A robot's carton clamp needs its air regulator and sensor distributor mounted at the end of its deck. Design the piece that carries both.

The deck is aluminium, 15 mm thick, and its end face can be tapped. Datum: the end face, the deck's centre line and its top surface. The deck reaches 215 mm to the side. Under it, a steel guide rail 23 mm wide and 22 mm high, centred 170 mm to the side, ends flush with the end face.

- Regulator: 60 mm wide, 56 mm high, 350 g, centred 188 mm to the side and 58 mm up. Two M4 screws, 35 mm above and below its centre.
- Distributor: 36 mm wide, 110 mm high, 18 mm deep, 150 g, centred 242 mm to the side and 8 mm down. Two M4 screws, 62 mm above and below.

Both units face back over the deck, from the plane of the end face. The moving jaw's back stops 20 mm short of that plane. Hard stops shake everything. One per clamp, 1,200 a year.

Both units mount in the plane of the deck's end face, so one flat plate screwed to that face can carry them. A bent bracket would add nothing. The jaw passes 20 mm behind the plane, and the distributor takes 18 of that, so the plate itself has to lie outside.

I laser-cut it from 4 mm mild steel and paint it black. At 4 mm it takes the units' M4 threads directly, over five turns, enough for half a kilogram.

Two M6 screws go into the middle of the deck's edge, 7.5 mm below its top, at 130 and 200 mm to the side. With 70 mm between them, they stop the plate from turning under the overhanging distributor.

The outline runs from 110 to 295 mm to the side, steps in under the deck, and continues down to 160 mm below its top. All its corners are rounded, since people reach past it.

The step leaves the end of the guide rail free. A plate that covered it would have no gap there, and a rail that is half a millimetre too long would hold it off the deck. So the outline's lower edge runs 14 mm below the deck's top from 110 to 188 mm to the side, 1 mm above the rail, and turns down only there, 6.5 mm past the rail's side, with a 5 mm radius in the corner.

The model, in build123d:

```python
"""Service plate. X runs to the side from the deck's centre line and Z up; the deck's end face is at Y = 440 and its top at Z = -140."""

import math
from typing import NamedTuple
from build123d import *

X, Y, Z, ORIGIN = Vector(1, 0, 0), Vector(0, 1, 0), Vector(0, 0, 1), Vector(0, 0, 0)
BASE_HEIGHT = 1600
POSE = (54.5, 33.5, 28.5, 0, 28, 54.5)
METRIC = {3: (0.5, 3.4, 5.5, 2.5), 4: (0.7, 4.5, 7, 3), 5: (0.8, 5.5, 8.5, 4), 6: (1, 6.6, 10, 5), 8: (1.25, 9, 13, 6), 10: (1.5, 11, 16, 8),
          12: (1.75, 13.5, 18, 10), 16: (2, 17.5, 24, 14), 20: (2.5, 22, 30, 17), 24: (3, 30, 36, 19)}


def spot(axis, level, u, v):
    """The point (u, v) of the plane across an axis: (y, z) across X, (x, z) across Y, (x, y) across Z."""
    return Vector(level, u, v) if abs(axis.X) > 0.9 else Vector(u, level, v) if abs(axis.Y) > 0.9 else Vector(u, v, level)


def four(u, v, radius=None, centre=(0, 0)):
    """The corners of a rectangle, with their radius if it has one."""
    return [(centre[0] + a * u, centre[1] + b * v) + ((radius,) if radius else ()) for a, b in ((1, 1), (-1, 1), (-1, -1), (1, -1))]


def on(axis, level, points):
    return [spot(axis, level, *p[:2]) for p in points]


def point(frame, p):
    return (frame * Pos(Vector(p))).position


def heading(frame, way):
    return point(frame, Vector(way).normalized()) - frame.position


def standing(at, way, across=None):
    return Plane(origin=at, x_dir=across, z_dir=way).location


class Holes(NamedTuple):
    """Holes from their mouths along a way. kind: drill, ream, or tap (d is then the thread, depth its length)."""

    points: list
    way: Vector
    d: float
    depth: float
    kind: str = "drill"
    fine: float = 0

    @property
    def pitch(self):
        return self.fine or METRIC[self.d][0]

    @property
    def drilled(self):
        if self.kind == "tap":
            return round(self.d - self.pitch + 0.01, 1), math.ceil(self.depth + 2 * self.pitch)
        return round(self.d - (0.2 if self.d <= 13 else 0.5) * (self.kind == "ream"), 1), self.depth

    def at(self, frame):
        return self._replace(points=[point(frame, p) for p in self.points], way=heading(frame, self.way))

    def solids(self):
        d, depth = self.drilled
        thread = [(self.d / 2, 0), (self.d / 2, self.depth), (d / 2, self.depth)][: {"drill": 1, "ream": 2, "tap": 3}[self.kind]]
        tool = turned([(0, 0), *thread, (d / 2, depth), (0, depth + 0.3 * d)])
        return [standing(p, self.way) * tool for p in self.points]

    def threads(self):
        return [{"male": False, "d": self.d, "pitch": self.pitch, "from": list(p), "to": list(p + self.way * self.depth)} for p in self.points]


class Bolting(NamedTuple):
    """Screws whose heads bear at the points, through a grip, into the next piece."""

    m: int
    length: int
    points: list
    way: Vector
    grip: float

    at = Holes.at

    @property
    def clear(self):
        return Holes(self.points, self.way, METRIC[self.m][1], self.grip)

    @property
    def tapped(self):
        return self.through(math.ceil(self.length - self.grip + 2 * METRIC[self.m][0]))

    def through(self, depth):
        return Holes([p + self.way * self.grip for p in self.points], self.way, self.m, depth, "tap")


def arcs(corners, inset=0):
    """The corners (u, v, radius) of an outline, moved in by inset: the start, middle, end and signed radius of each one's arc."""
    points = [Vector(c[0], c[1]) for c in corners]
    sense = math.copysign(1, sum(a.cross(b).Z for a, b in zip(points, points[1:] + points[:1])))
    found = []
    for k, (p, corner) in enumerate(zip(points, corners)):
        a, b = (p - points[k - 1]).normalized(), (points[(k + 1) % len(points)] - p).normalized()
        turn = math.atan2(a.cross(b).Z, a.dot(b))
        side = math.copysign(1, turn)
        p = p + Z.cross(a + b) * (sense * inset / (1 + a.dot(b)))
        r = max(corner[2] - inset * side * sense, 1) if len(corner) > 2 else 0
        reach = r * math.tan(abs(turn) / 2)
        centre = p - a * reach + Z.cross(a) * (r * side)
        found.append((p - a * reach, centre + (p - centre).normalized() * r if r else p, p + b * reach, r * side))
    return found


def outline(corners, axis=Z, level=0, inset=0):
    """The sketch of an outline with rounded corners, across an axis."""
    bends = [[spot(axis, level, p.X, p.Y) for p in arc[:3]] for arc in arcs(corners, inset)]
    edges = []
    for before, (start, middle, end) in zip(bends[-1:] + bends, bends):
        edges += [Edge.make_line(before[2], start)] if (start - before[2]).length > 1e-6 else []
        edges += [Edge.make_three_point_arc(start, middle, end)] if (end - start).length > 1e-6 else []
    return Face(Wire(edges))


def turned(profile, at=ORIGIN, way=Z):
    """A profile (radius, height, corner radius) revolved about a way."""
    with BuildPart() as body:
        revolve(outline(profile, Y), Axis.Z)
    return standing(at, way) * body.part


def cut(*features):
    """Takes solids, holes and seats out of the piece that is being built."""
    for drilled in (False, True):
        tools = [tool for feature in features if isinstance(feature, Holes) == drilled for tool in feature.solids()]
        if tools:
            add(tools, mode=Mode.SUBTRACT)


PEDESTAL = 900
FLOOR_PLATE = 1100
FLOOR_THICK = 20
DUCT, DUCT_LENGTH, DUCT_Y, DUCT_START = (30, 100, 2), 1200, -382, 200
TAIL_END = -610
TAIL_PLATE_THICK = 4
SOCKETS = {"Power socket": (50, 113.5, 50), "Signal socket": (-15, 113.5, 32), "Customer socket": (-68, 113.5, 32)}  # y, z, panel hole
SOCKET_ENDS = (22, 70)
JUNCTION_BOX = four(78, 87, 6)
JUNCTION_AT = (-513, 135, 108)
RECESS_FLOOR = 132
POWER_TRUNK = 22
BOARD_AT = (206, 582)
BOARD_THICK = 1.6
STANDOFF = 10
BOARD_PLUGS = {"bus": (42, -46), "resolvers": (0, -58), "battery": (42, 28)}
BATTERY_AT = (110, 572)
BLOCK = four(15, 55, 3, (193, 472))
DECK_TOP = -140
DECK_THICK = 15
DECK_END = 440
# The service plate's lower edge stays above the deck's underside until it is past the guide rail, whose end may stand proud
SERVICE_PLATE, SERVICE_THICK = [(110, -154, 6), (188, -154, 5), (190, -300, 15), (250, -300, 15), (295, -230, 15), (270, -140, 30), (255, -30, 15), (150, -30, 15), (110, -110, 15)], 4
SERVICE_SCREWS = Bolting(6, 16, on(Y, DECK_END + SERVICE_THICK, [(x, DECK_TOP - DECK_THICK / 2) for x in (130, 200)]), -Y, SERVICE_THICK)
REGULATOR, REGULATOR_AT, DISTRIBUTOR, DISTRIBUTOR_AT = (60, 56, 60), (188, -82), (36, 110, 18), (242, -148)


def plate_of(corners, axis, start, end, *features):
    with BuildPart() as plate:
        extrude(outline(corners, axis, start), end - start, dir=axis)
        cut(*features)
    return plate.part


def unit_screws(size, m=4, length=12):
    """The two screws in the ears of a small bought unit that stands on z = 0."""
    return Bolting(m, length, on(Z, 4, [(0, side * (size[1] / 2 + 7)) for side in (1, -1)]), -Z, 4)


BOARD_ON, BATTERY_ON = (standing(spot(Y, RECESS_FLOOR, *at), Y, across) for at, across in ((BOARD_AT, -Z), (BATTERY_AT, -X)))
REGULATOR_ON, DISTRIBUTOR_ON = (standing(spot(Y, DECK_END, *at), -Y, X) for at in (REGULATOR_AT, DISTRIBUTOR_AT))
SERVICE_HOLES = [unit_screws(REGULATOR, length=8).at(REGULATOR_ON).through(6), unit_screws(DISTRIBUTOR, length=8).at(DISTRIBUTOR_ON).through(6)]
BASE = Pos(0, 0, BASE_HEIGHT) * Rot(0, 0, 180)
FRAME = BASE * Rot(0, 0, POSE[0])
FLOOR = Location()
cables = []


def via(body, frame, *stops):
    """Points of a cable's route in a link's frame, each with its direction if that is given."""
    return [(body, point(frame, stop[:3]), heading(frame, stop[3]) if stop[3:] else None) for stop in stops]


def faired(route):
    """A route with a direction at every point."""
    chords = [ORIGIN, *((b[1] - a[1]).normalized() for a, b in zip(route, route[1:])), ORIGIN]
    return [(body, p, way or (chords[k] + chords[k + 1]).normalized()) for k, (body, p, way) in enumerate(route)]


def cable(d, finish, route):
    cables.append({"d": d, "finish": finish, "through": [[body, list(p), list(way)] for body, p, way in faired(route)]})


SOCKET_FRONT = TAIL_END - TAIL_PLATE_THICK - SOCKET_ENDS[1]
BOX_SIDE = JUNCTION_AT[0] - JUNCTION_BOX[0][0], JUNCTION_AT[1] + 24
FLOOR_CABLES = [(16, "#1c3478", (*BOX_SIDE, 120)), (POWER_TRUNK, "black", (SOCKET_FRONT, *SOCKETS["Power socket"][:2])), (16, "#1c3478", (SOCKET_FRONT, *SOCKETS["Signal socket"][:2]))]
for k, (d, colour, (x, y, z)) in enumerate(FLOOR_CABLES):
    duct = (PEDESTAL + DUCT[0]) / 2, DUCT_Y + 30 * (k - 1)
    cable(d, colour + " rubber", via("base", BASE, (x, y, z, -X))
          + via("base", FLOOR, (85 - x, -y - 50, 1615, -Z), (620 + 20 * k, -y - 170, 1510 - 25 * k), (550, duct[1] + 30, 1495 - 10 * k), (*duct, DUCT_START + DUCT_LENGTH, -Z), (*duct, DUCT_START - 50, -Z),
                (FLOOR_PLATE / 2 + 40, duct[1], FLOOR_THICK + d / 2, X)))
for name, d, y, z in (("bus", 5, 190, 516), ("resolvers", 8, 214, 498)):
    cable(d, "grey rubber", via("frame", FRAME, (BLOCK[0][0], y, z, X)) + via("frame", FRAME * BOARD_ON, (*BOARD_PLUGS[name], STANDOFF + BOARD_THICK, -Z)))

result = plate_of(SERVICE_PLATE, Y, DECK_END, DECK_END + SERVICE_THICK, SERVICE_SCREWS.clear, *SERVICE_HOLES)
```
